At the elbow of a palletizing arm, one small lever passes the tool's level from a rear rod on to a front rod. That lever is yours.

It turns on an M4 elbow screw outside the upper arm. From the arm's outer face outwards: a 0.5 mm shim, then two flanged F604 bearings filling 0.5 to 8.5 mm, flanges outermost. Seen through the arm from its other side, with the arm's front to the left, the front rod's pin lies at (-17, 20) from the elbow and the rear rod's at (30, 14), as on the parts at the rods' other ends. The rods' inner faces run 8 and 20 mm from the arm's face. Each eye opens 10.4 mm wide and holds a bearing, bore 3 and 5 mm wide, whose inner ring starts 2.5 mm inside. The pins are M3 pan-head screws, put in from the lever's inner face: 20 mm long for the front rod, 30 mm for the rear one. A lock nut, 4 mm high, holds each bearing's inner ring.

The rods push or pull with about 5 N. Room air, no dirt. Yearly need: 200.

Five newtons hardly load this lever; what matters is that it runs true and keeps both rods on their bearings.

The plate is 6 mm thick, which puts both bearings' flanges outside it. Their seat is reamed right through at 11.93 mm. Under the outer flange is a 0.25 mm relief, so the screw clamps the inner rings together and not the balls.

The rear rod runs 12 mm further out, so its pin runs through a neck 12 mm high and 12 mm across. Round each pin stands a boss, 6.4 mm wide and 3 mm high, that enters the rod's eye and touches only the inner ring. The faces around the bosses are wider than the eye's 10.4 mm opening, so a rod cannot slide off, and they stay 0.5 mm clear of it.

It is printed in PETG with the inner face down and the bosses up, so neck and bosses need no support.

CAD program (CadQuery, mm):

```python
"""Bell crank, as it sits on the arm: x points to the rear, z up and y outwards along the elbow's axis.

y = 0 is the middle of the arm, whose outer face lies at y = 12.5. For printing, the face at y = 14 goes down.
"""

import cadquery as cq

FRONT_PIN, REAR_PIN = (-17, 20), (30, 14)  # levelling pins, from the axis that carries them
GAP = 0.5  # between links that pass each other
LAYER = 0.25  # of the printer
LEAD = 0.4  # lead-in of bores, and edge break on the bed
TIGHT = 0.07  # seats are reamed or bored so much under their bearing
FLOAT = 0.25  # under the second flange of a pair: the axle clamps the inner rings, not the balls
M3_PIN = 3.2  # holes that place a rod's pin
PIVOT_BEARING = (4, 12, 4, 6.2, 10)  # F604
PIVOT_FLANGE_D = 13.5
PIVOT_SEAT = PIVOT_BEARING[1] - TIGHT
FLANGE_ROOM = PIVOT_FLANGE_D + 0.4
ROD_BOSS_D, ROD_BOSS_H = 6.4, 3  # bosses that bear on an inner ring only
KEEPER_D = 12  # faces that keep a rod from sliding off its bearing
CHEEK_OUT = 32
BELL_IN, BELL_T, BELL_HUB_R, BELL_TIP_R, BELL_PIN_SINK = 14, 6, 10.5, 6.5, 1.5
BELL_OUT = BELL_IN + BELL_T
REAR_ROD_Y = CHEEK_OUT + GAP


def side(y):
    """The plane of the linkage at y: its sketches are in x and z, and extrude toward -y."""
    return cq.Workplane("XZ", origin=(0, y, 0))


def bridge_steps(floor, across, d):
    """Behind a pocket that opens to the printer's bed: a slot, then a square, so that no bead round the hole is laid in the air."""
    slot = floor.rect(d, across).extrude(-LAYER)
    square = floor.rect(d, d).extrude(-2 * LAYER)
    return slot.union(square)


neck = REAR_ROD_Y - GAP - BELL_OUT
(fx, fz), (rx, rz), r, hub = FRONT_PIN, REAR_PIN, BELL_TIP_R, BELL_HUB_R
outline = [
    (-hub, -hub * 0.4), (-hub * 0.4, -hub), (hub * 0.4, -hub), (hub, -hub * 0.4), (hub + 1, 4), (hub + 6, rz - r),
    (rx + r / 2, rz - r), (rx + r, rz - r / 2), (rx + r, rz + r / 2), (rx + r / 2, rz + r), (rx - 9, rz + r), (hub, fz + r - 1),
    (fx - r / 2, fz + r - 1), (fx - r, fz + r / 2 - 1), (fx - r, fz - r / 2 - 1), (-hub - 3, 4),
]
bell = (
    side(BELL_OUT).polyline(outline).close().extrude(BELL_T)
    .edges("|Y").fillet(2)
    .faces("<Y or >Y").edges().chamfer(LEAD)
)

# two F604 bearings
seat_r, seat_lead, seat_end = PIVOT_SEAT / 2, 0.3, BELL_OUT - FLOAT
pivot = (
    cq.Workplane("XY")
    .polyline([
        (0, BELL_IN), (seat_r + seat_lead, BELL_IN), (seat_r, BELL_IN + seat_lead),
        (seat_r, seat_end - seat_lead), (seat_r + seat_lead, seat_end),
        (FLANGE_ROOM / 2, seat_end), (FLANGE_ROOM / 2, BELL_OUT), (0, BELL_OUT),
    ])
    .close()
    .revolve(360, (0, 0, 0), (0, 1, 0))
)
bell = bell.cut(pivot)

bell = bell.union(side(BELL_OUT).center(rx, rz).circle(KEEPER_D / 2).extrude(-neck))
for (x, z), stand in ((FRONT_PIN, 0), (REAR_PIN, neck)):
    bell = bell.union(side(BELL_OUT + stand).center(x, z).circle(ROD_BOSS_D / 2).extrude(-ROD_BOSS_H))
bell = (
    bell.copyWorkplane(side(BELL_IN))
    .pushPoints([FRONT_PIN, REAR_PIN])
    .cskHole(M3_PIN, M3_PIN + 2 * LEAD, 90)
)
bell = bell.cut(side(BELL_IN).center(rx, rz).circle(6 / 2).extrude(-BELL_PIN_SINK))
bell = bell.cut(bridge_steps(side(BELL_IN + BELL_PIN_SINK).center(rx, rz), 5.2, M3_PIN + 0.1))

result = bell
```
